- Purpose: hold an angle sensor still under the end of a vertical steering shaft. Datum: the shaft's axis, with heights from the floor.
- Sensor: 30 × 30 mm, 12 high, 20 g. Its base belongs at height 131, centred on the axis. It has two M3 threads in the base, 11 mm to each side of the axis, and a 6 mm cable that comes up from below in the middle.
- The only mounting face is the front of an upright 4 mm steel plate, 40 mm ahead of the axis. It has two M4 threads at height 108, 15 mm to each side. Two frame tubes run forward past them, 55 mm apart and up to height 121.
- That plate has a window 108 mm wide, from height 127 to 173, through which the sensor can be reached.
- Behind the axis two steering rods sweep past, no nearer than 55 mm. Their crank turns above height 148. The magnet that the sensor reads is in a screw head on the shaft's end, which hangs down to 145.2.
- Shocks of 7 g, and road splash. One per vehicle, 100 a year.

The sensor hangs behind a plate that can be reached only from its front, so the bracket has to pass through the window. One bend does it: a leg on the plate's face and a shelf that runs back under the shaft.

It is 2 mm 5052 aluminium, laser cut, 44 mm wide, and needs no coating. The shelf's top is at height 131 and its underside at 129, 2 mm above the window's sill. The inside bend radius is also 2 mm, so the curve ends level with the sill and the leg lies flat on the plate.

The shelf stops 17 mm behind the axis, well short of the rods. It has two 3.4 mm holes for the sensor and a 10 mm hole for the cable; the leg has two of 4.5 mm. At 40 mm from the plate, the shelf itself gives about 0.01 mm a newton. Under an upward load the leg also bends off the plate above its screws, which makes it about 0.025 mm, so 7 g on sensor and shelf, 2.3 N, moves it up to 0.06 mm. The magnet is 2.2 mm away.

CAD program (build123d, mm):

```python
"""Sensor bracket."""

from functools import cache
from build123d import *

SIDES = (-1, 1)  # left, right
CLEAR = {3: 3.4, 4: 4.5, 5: 5.5, 6: 6.6}  # clearance holes for metric screws
PLATE_T = 4
LUG_GAP = 72
SENSOR_Z = 131
SENSOR_W = 30
SENSOR_HOLES = 22
BRACKET_T, BRACKET_W, BRACKET_SCREW_Y, BRACKET_SCREW_Z = 2, 44, 15, 108


def folded(plane, points, thickness, radius=None):
    """The sketch of bent sheet along a middle line; the inside radius is one thickness unless given."""
    with BuildSketch(plane) as section:
        with BuildLine():
            FilletPolyline(*points, radius=(radius or thickness) + thickness / 2)
        trace(line_width=thickness)
    return section.sketch


def circles(plane, centres, diameter):
    with BuildSketch(plane) as holes:
        with Locations(*centres):
            Circle(diameter / 2)
    return holes.sketch


BRACKET_SCREWS = [(side * BRACKET_SCREW_Y, BRACKET_SCREW_Z) for side in SIDES]
SENSOR_SCREWS = [(0, side * SENSOR_HOLES / 2) for side in SIDES]
BRACKET_FACE_X = -LUG_GAP / 2 - PLATE_T


@cache
def make_sensor_bracket():
    """Reaches through the plate's window, and holds the angle sensor under the steering shaft. The front is at -x."""
    leg, shelf = BRACKET_FACE_X - BRACKET_T / 2, SENSOR_Z - BRACKET_T / 2
    with BuildPart() as bracket:
        extrude(folded(Plane.XZ, [(leg, BRACKET_SCREW_Z - 9), (leg, shelf), (SENSOR_W / 2 + 2, shelf)], BRACKET_T), amount=BRACKET_W / 2, both=True)
        extrude(circles(Plane.YZ, BRACKET_SCREWS, CLEAR[4]), amount=2 * leg, mode=Mode.SUBTRACT)
        extrude(circles(Plane.XY, SENSOR_SCREWS, CLEAR[3]), amount=SENSOR_Z, mode=Mode.SUBTRACT)
        extrude(circles(Plane.XY, [(0, 0)], 10), amount=SENSOR_Z, mode=Mode.SUBTRACT)
    return bracket.part


result = make_sensor_bracket()
```
